Please design the outer cup of a robot's knee. Each knee has one on the left and one on the right, 80 a year, and we want a single part for both.

From the leg's middle plane outward: a moving cover ends at 23.7 mm; a metal hub 66 mm in diameter runs from 33 to 47 mm; the shin's side plate follows, with its outer face at 55 mm and a round end of 66 mm. The plate's neck leaves downward, from 19 mm in front of the axis to 11 mm behind. On one side a sensor stands on the plate. The shin's skin ends at 76 mm and is 94 mm deep in the middle, with front and back crowned to a radius of 200 mm.

A snap-in cap closes the outside; its arms need a 36 mm hole, 8 mm deep.

When parked, the robot kneels here. The shin dips 9 degrees below level, and each cup passes up to 220 N from a rubber pad, 12 × 12 × 3 mm, to the hub.

This looks like a cover but also carries the parked robot, so it has two wall thicknesses. The shell is 2.5 mm thick and follows the crowned shin swept round the knee axis. The inner rim is solid for about 16 mm and fits round the hub with 0.4 mm of play. The 220 N should go from the pad through that ring into metal, not into the thin shell. A plain bore would not do that: the 3.4 mm screw holes let the cup shift only 0.2 mm, so the ring would stay 0.2 mm off the hub until the screw posts and the shell bend. Behind each seat the bore therefore has a land 0.3 mm high and as wide as the pad, which leaves 0.1 mm of play. Sintering alone does not hold that, so the lands are sintered with 0.3 mm to spare and dressed to size after painting. The program draws them dressed; for the sintering file, their play is set to −0.2 mm. The cup is pushed back against the hub while its screws are tightened.

The pad's seat is a shallow pocket, tilted 9 degrees so that the pad lies flat on the floor. There is one in front and one behind. Turned half round, the same part therefore fits the other side. The window for the plate's neck reaches 20 mm both ways for the same reason.

Two M3 screws, 26 mm each side of the axis, hold the cup to the plate from outside, and the snap cap hides them. Hollow shell, solid rim, posts and pockets in one piece suit sintered PA12, which needs no mould. It is painted afterwards.

The part in build123d (millimetres):

```python
"""Knee knuckle. Parked, the robot kneels on a pad in the rim, which passes the weight to the knee's hub through a land in its bore. It has a seat and a land at front and back, so that it suits either side."""

import functools
import math
from build123d import *

WALL, SEAM = 2.5, 0.6
SHIN_W = 152
LEG_HALF = 47
LEG_CROWN = 200
TONGUE_X = 23.7
SNAP_D = 36
SNAP_L = 8
KNEEL, KNEE_PAD, KNEE_PAD_SEAT = 9, (12, 12, 3), (33, 43.2, -3.5)  # parked, the shin dips so far below level, and rests on two pads
KNEE_RIM, LAND_PLAY = 17, 0.1  # the lands in the rim's bore are dressed to this play on the hub, less than the screws have in their holes; set it to -0.2 for the sintering file
UP = Location()
PLUS_X = Rot(0, 90, 0)
FRONT = Rot(90, 0, 0)


def spots(face, xs, ys, zs):
    """Holes that look toward face, at each x, y and z."""
    return [Pos(x, y, z) * face for x in each(xs) for y in each(ys) for z in each(zs)]


def each(values):
    return values if isinstance(values, (tuple, list)) else (values,)


def both(size, middle=0):
    return middle - size, middle + size


def on(frame, places, lift=0):
    """The pattern carried into another frame, and lifted along its holes."""
    return [frame * place * Pos(0, 0, lift) for place in places]


CLEARANCE = {2: 2.4, 2.5: 2.9, 3: 3.4, 4: 4.5, 5: 5.5, 6: 6.6}
PLATE_X = 47
PLATE_T = 8
PLATE_HALF = 33
CUP_SCREW = 26
LOW, HIGH = (Align.CENTER, Align.CENTER, Align.MIN), (Align.CENTER, Align.CENTER, Align.MAX)
CUT = Mode.SUBTRACT


def block(x, y, z, mode=Mode.ADD):
    """A box between two values of each axis."""
    with Locations((sum(x) / 2, sum(y) / 2, sum(z) / 2)):
        Box(*(abs(b - a) for a, b in (x, y, z)), mode=mode)


def boss(places, d, height, mode=Mode.ADD):
    with Locations(*each(places)):
        Cylinder(d / 2, height, align=LOW, mode=mode)


def bore(places, d, depth, lead=0):
    """Plain holes, with a lead-in chamfer if they fit something."""
    with Locations(*each(places)):
        Cylinder(d / 2, depth, align=HIGH, mode=CUT)
        if lead:
            Cone(d / 2, d / 2 + lead, lead, align=HIGH, mode=CUT)


def rounded(width, depth, radius, plane=Plane.XY):
    with BuildSketch(plane) as sketch:
        RectangleRounded(width, depth, radius)
    return sketch.sketch


@functools.cache
def barrel(width, less=0, half=LEG_HALF, crown=LEG_CROWN):
    """The knuckle that a leg section sweeps about x."""
    x, sag = width / 2 - less, crown - half
    edge = math.sqrt((crown - less) ** 2 - x ** 2) - sag
    with BuildPart() as body:
        with BuildSketch(Plane.XZ):
            with BuildLine():
                ThreePointArc((-x, edge), (0, half - less), (x, edge))
                Polyline((x, edge), (x, 0), (-x, 0), (-x, edge))
            make_face()
        revolve(axis=Axis.X)
    return body.part


def knuckle(width, window, *shape, rim=0):
    """An outer knuckle: a cup over a side plate's end, with a window toward its limb, and a solid rim of this width."""
    x, seat = width / 2, spots(PLUS_X, PLATE_X + PLATE_T, both(CUP_SCREW), 0)
    with BuildPart() as part:
        add(barrel(width, 0, *shape))
        add(barrel(width, WALL, *shape), mode=CUT)
        if rim:
            with Locations(Pos(TONGUE_X, 0, 0) * PLUS_X):
                Cone(LEG_HALF - 2.7, LEG_HALF - 4.8, rim, align=LOW)
                Cylinder(PLATE_HALF + 0.4, rim, align=LOW, mode=CUT)
        block((-x - 1, TONGUE_X + SEAM), both(60), both(60), CUT)
        block((0, PLATE_X + PLATE_T + 4), both(window), (-60, 0), CUT)
        boss(Pos(x - SNAP_L, 0, 0) * PLUS_X, SNAP_D + 2 * WALL, SNAP_L - 1)
        boss(seat, 9, x - 1 - PLATE_X - PLATE_T)
        boss(seat, CLEARANCE[3], 30, CUT)
        boss(on(UP, seat, 3), 6.2, 30, CUT)
        bore(Pos(x, 0, 0) * PLUS_X, SNAP_D, SNAP_L, lead=0.5)
    return part.part


KNEE_PAD_AT = Rot(-KNEEL, 0, 0) * Pos(KNEE_PAD_SEAT[0], -KNEE_PAD_SEAT[1], KNEE_PAD_SEAT[2]) * FRONT

with BuildPart() as part:
    add(knuckle(SHIN_W, 20, rim=KNEE_RIM))
    seat = KNEE_PAD_AT * rounded(KNEE_PAD[0] + 0.6, KNEE_PAD[1] + 0.6, 2.3)
    # A bar across the rim, bored out so that only its ends stay, as lands behind the seats
    block((TONGUE_X + SEAM, TONGUE_X + KNEE_RIM), both(PLATE_HALF + 2), both(KNEE_PAD[1] / 2, seat.center().Z))
    bore(Pos(PLATE_X, 0, 0) * PLUS_X, 2 * (PLATE_HALF + LAND_PLAY), PLATE_X - TONGUE_X)
    for face in (seat, mirror(seat, Plane.XZ, mode=Mode.PRIVATE)):
        extrude(face, 5, dir=(0, face.center().Y, abs(face.center().Y) * math.tan(math.radians(KNEEL))), mode=CUT)

result = part.part
```
